This is the thumb-driven blade of household pinking shears, used with damp hands; 100,000 are needed a year. With the pivot as origin, the tip toward −X and z = 0 at mid-mesh, its edge is an R700 arc passing 10.4 mm to the −Y side and ending 103 mm out, where it must press the other blade with 16 N although the pair gives 0.074 mm/N; that blade has 90° teeth on circles about the pivot, with gaps every 5.4 mm from radius 20 to 101, and its plate begins at z = 2.5. A 6.025 mm bolt neck is fixed in this blade, an 11.4 mm wide spacer lies on its face at z = −2.5, and a plastic handle grips it from 31 mm out, 32° from +X toward −Y, with the thumb opening starting at x = 63 and 100 N acting up to 100 mm from the pivot.

Damp hands and a lasting edge call for hardened stainless 420. It is stamped from 2.5 mm strip, and one margin is bent up to carry the teeth, which gives the depth without a solid blade. The bend ends 5.8 mm from the pivot's centre line, so the spacer, 5.7 mm to each side, lies flat.

Behind the pivot the flange turns 34° toward the handle on a 20 mm radius. This stretches its rim, so it is annealed between two blows. The shank's plate alone, 11.5 mm wide, sees 100 × 67 / 55 = 122 MPa.

The gaps lie half a pitch from the other blade's. The row bows 0.6 mm at the tip, half of 16 × 0.074 = 1.2 mm. Teeth are ground after hardening, with 1.5° of relief on the flanks.

The tang stops at x = 58 beside the thumb opening, but a rounded point runs on to x = 65.5 in the bar that the thumb pushes. Plastic fills a 4 mm hole and locks it.

The model, in FreeCAD:

```python
"""Thumb blade."""

import FreeCAD as App
import Part
from FreeCAD import Vector
from math import asin, cos, radians, sin, sqrt, tan

SHEET = 2.5
BEND_R = 2.5  # inside; so tight that the flange is annealed between two blows
PLATE_GAP = 5  # between the two plates
INNER_Z = -PLATE_GAP / 2
OUTER_Z = INNER_Z - SHEET
TIP_X = -103
TIP_R = 4.5
CORNER_R = 1.5
HALF_WIDTH = 10.8  # pivot to flange, and pivot to back
EDGE_R = 700  # the convex cutting edge
BACK = [(TIP_X, 5), (-50, 9), (0, HALF_WIDTH)]  # an arc
CRANK_X, CRANK_R, CRANK_ANGLE = 5.5, 20, 34  # where the thumb blade's flange turns toward its handle
THUMB_SHANK = [(17.5, HALF_WIDTH), (31, -10)]
THUMB_TANG = [(68, -25.5), (58, -29.5), (58, -46)]
KEY_D = 4  # the plastic runs through this hole in each tang
THUMB_KEY = (48, -23.5)
RIM = [(TIP_X - 1, 2.3), (45, 0.6), (58, -2), (80, -2)]  # x, z of the flange's rim before the teeth are cut
PIVOT_D = 6  # H7
PIVOT_CHAMFER = 0.3
PITCH = 5.4
TOOTH_R = 0.25  # at crest and root, as the form wheel is dressed
LAST_GAP_R = 101
FINGER_GAPS = [LAST_GAP_R - k * PITCH for k in range(16)]
THUMB_GAPS = [r + PITCH / 2 for r in FINGER_GAPS]
SET = 0.6  # at the tip
RELIEF = 1.5  # degrees that the flanks fall behind the edge
RAKE = 5  # degrees that the sharpened face is undercut
SHARPEN_DEPTH = 0.4  # at the middle of the teeth, 0.24 at the outermost crest; cleans up a flange that stands 0.2 off
SHARPEN_TO_X, SHARPEN_RUNOUT = -26, 26


def edge_point(x, inset=0.0):
    """The point at x on the flange's outer face ahead of the pivot, or inset from it."""
    return Vector(x, EDGE_R - HALF_WIDTH - sqrt((EDGE_R - inset) ** 2 - x**2), 0)


def flange_line(crank):
    """The flange's outer face in plan, drawn on past tip and tang."""
    start_x, turn = TIP_X - 10, radians(crank)
    bend_start = Vector(CRANK_X, -HALF_WIDTH, 0)
    bend_middle = bend_start + Vector(CRANK_R * sin(turn / 2), -CRANK_R * (1 - cos(turn / 2)), 0)
    bend_end = bend_start + Vector(CRANK_R * sin(turn), -CRANK_R * (1 - cos(turn)), 0)
    end = bend_end + Vector(cos(turn), -sin(turn), 0) * 75
    return Part.Wire([
        Part.Arc(edge_point(start_x), edge_point(start_x / 2), edge_point(0)).toShape(),
        Part.LineSegment(edge_point(0), bend_start).toShape(),
        Part.Arc(bend_start, bend_middle, bend_end).toShape(),
        Part.LineSegment(bend_end, end).toShape(),
    ])


def across(path):
    """The placement square to a path at its start: y toward the blade's back, z up."""
    first = path.Edges[0]
    along = first.tangentAt(first.FirstParameter)
    return App.Placement(first.valueAt(first.FirstParameter), App.Rotation(Vector(1, 0, 0), along))


def sharpening_line():
    """The ground face at z = 0: along the teeth, then straight on until it leaves the flange."""
    start_x = TIP_X - 3
    start = edge_point(start_x, SHARPEN_DEPTH)
    middle = edge_point((start_x + SHARPEN_TO_X) / 2, SHARPEN_DEPTH)
    end = edge_point(SHARPEN_TO_X, SHARPEN_DEPTH)
    angle = asin(SHARPEN_TO_X / (EDGE_R - SHARPEN_DEPTH))
    runout = Vector(cos(angle), sin(angle), 0) * SHARPEN_RUNOUT
    return Part.Wire([
        Part.Arc(start, middle, end).toShape(),
        Part.LineSegment(end, end + runout).toShape(),
    ])


def edge_chord():
    """The line that the cutting edges stray least from: the teeth are tipped about it by RELIEF."""
    return edge_point(0.9 * TIP_X, SHARPEN_DEPTH), edge_point(0.3 * TIP_X, SHARPEN_DEPTH)


def zigzag(gaps):
    """Crests and roots as radius and height, from the tip inward; the set lifts them along a bow."""
    corners = [point for r in gaps for point in ((r + PITCH / 2, PITCH / 4), (r, -PITCH / 4))] + [(gaps[-1] - PITCH / 2, PITCH / 4)]
    return [(r, z + SET * (r / TIP_X) ** 2) for r, z in corners]


def tooth_gaps(gaps):
    """All that lies above the zigzag."""
    corners = [Vector(r, 0, z) for r, z in zigzag(gaps)]
    inner, outer = corners[-1].x, corners[0].x
    edges = []
    start = corners[0]
    for before, corner, after in zip(corners, corners[1:], corners[2:]):
        u = (before - corner).normalize()
        v = (after - corner).normalize()
        half = u.getAngle(v) / 2
        arc_start = corner + u * (TOOTH_R / tan(half))
        arc_middle = corner + (u + v).normalize() * (TOOTH_R / sin(half) - TOOTH_R)
        arc_end = corner + v * (TOOTH_R / tan(half))
        edges.append(Part.LineSegment(start, arc_start).toShape())
        edges.append(Part.Arc(arc_start, arc_middle, arc_end).toShape())
        start = arc_end
    edges += Part.makePolygon(
        [start, corners[-1], Vector(inner, 0, PITCH), Vector(outer, 0, PITCH), corners[0]]
    ).Edges
    profile = Part.Face(Part.Wire(edges))

    teeth = profile.revolve(Vector(0, 0, 0), Vector(0, 0, 1), 50)
    teeth.rotate(Vector(0, 0, 0), Vector(0, 0, 1), 175)
    chord_start, chord_end = edge_chord()
    teeth.rotate(chord_start, chord_end - chord_start, -RELIEF)
    return teeth


def upright_edges(body, corners):
    """The edges of the body that stand on the given corners of its plan."""
    points = [Vector(*corner, 0) for corner in corners]
    return [
        edge
        for edge in body.Edges
        if any(edge.CenterOfMass.distanceToPoint(point) < 0.01 for point in points)
    ]


def plan(shank, tang):
    """The blade seen along the pivot; on the flange's side it is drawn wide."""
    base_z = -2 * PLATE_GAP
    back = [Vector(*point, base_z) for point in BACK]
    corners = [Vector(*corner, base_z) for corner in (*shank, *tang, (TIP_X, tang[-1][1]))]
    outline = Part.Wire(
        [Part.Arc(*back).toShape(), *Part.makePolygon([back[2], *corners, back[0]]).Edges]
    )
    body = Part.Face(outline).extrude(Vector(0, 0, 4 * PLATE_GAP))
    body = body.makeFillet(TIP_R, upright_edges(body, [BACK[0]]))
    return body.makeFillet(CORNER_R, upright_edges(body, [*shank, *tang[:-1]]))


def blade(outline, crank, key, gaps, rim=RIM):
    path, wheel_path = flange_line(crank), sharpening_line()
    wide, top, lean = 3 * HALF_WIDTH, -INNER_Z, tan(radians(RAKE))
    outer_r = BEND_R + SHEET

    # plate and flange
    bend_z = OUTER_Z + outer_r
    diagonal = sqrt(0.5)
    outer_bend = Part.Arc(
        Vector(0, 0, bend_z),
        Vector(0, outer_r - outer_r * diagonal, bend_z - outer_r * diagonal),
        Vector(0, outer_r, OUTER_Z),
    )
    inner_bend = Part.Arc(
        Vector(0, outer_r, INNER_Z),
        Vector(0, outer_r - BEND_R * diagonal, bend_z - BEND_R * diagonal),
        Vector(0, SHEET, bend_z),
    )
    plate_end = Part.makePolygon([
        Vector(0, outer_r, OUTER_Z),
        Vector(0, wide, OUTER_Z),
        Vector(0, wide, INNER_Z),
        Vector(0, outer_r, INNER_Z),
    ])
    flange_end = Part.makePolygon([
        Vector(0, SHEET, bend_z),
        Vector(0, SHEET, top),
        Vector(0, 0, top),
        Vector(0, 0, bend_z),
    ])
    section = Part.Wire(
        [outer_bend.toShape(), *plate_end.Edges, inner_bend.toShape(), *flange_end.Edges]
    )
    section.Placement = across(path)
    sheet = path.makePipeShell([section], True, False)

    # the flange's rim
    rim_points = [*rim, (rim[-1][0], 2 * top), (rim[0][0], 2 * top), rim[0]]
    above_rim = Part.Face(
        Part.makePolygon([Vector(x, TIP_X, z) for x, z in rim_points])
    ).extrude(Vector(0, -2 * TIP_X, 0))

    # the sharpened face
    wheel_section = Part.makePolygon([
        Vector(0, -1, -top),
        Vector(0, top * lean, -top),
        Vector(0, -top * lean, top),
        Vector(0, -1, top),
        Vector(0, -1, -top),
    ])
    wheel_section.Placement = across(wheel_path)
    wheel = wheel_path.makePipeShell([wheel_section], True, False)

    body = sheet.common(outline).removeSplitter()
    body = body.cut(above_rim).cut(tooth_gaps(gaps)).cut(wheel)

    pivot = Vector(0, 0, OUTER_Z)
    body = body.cut(Part.makeCylinder(PIVOT_D / 2, 2 * SHEET, pivot))
    body = body.cut(Part.makeCone(PIVOT_D / 2 + PIVOT_CHAMFER, PIVOT_D / 2, PIVOT_CHAMFER, pivot))
    body = body.cut(Part.makeCylinder(KEY_D / 2, 2 * SHEET, Vector(*key, OUTER_Z)))
    return body.removeSplitter()


result = blade(plan(THUMB_SHANK, THUMB_TANG), CRANK_ANGLE, THUMB_KEY, THUMB_GAPS)
Part.show(result)
```
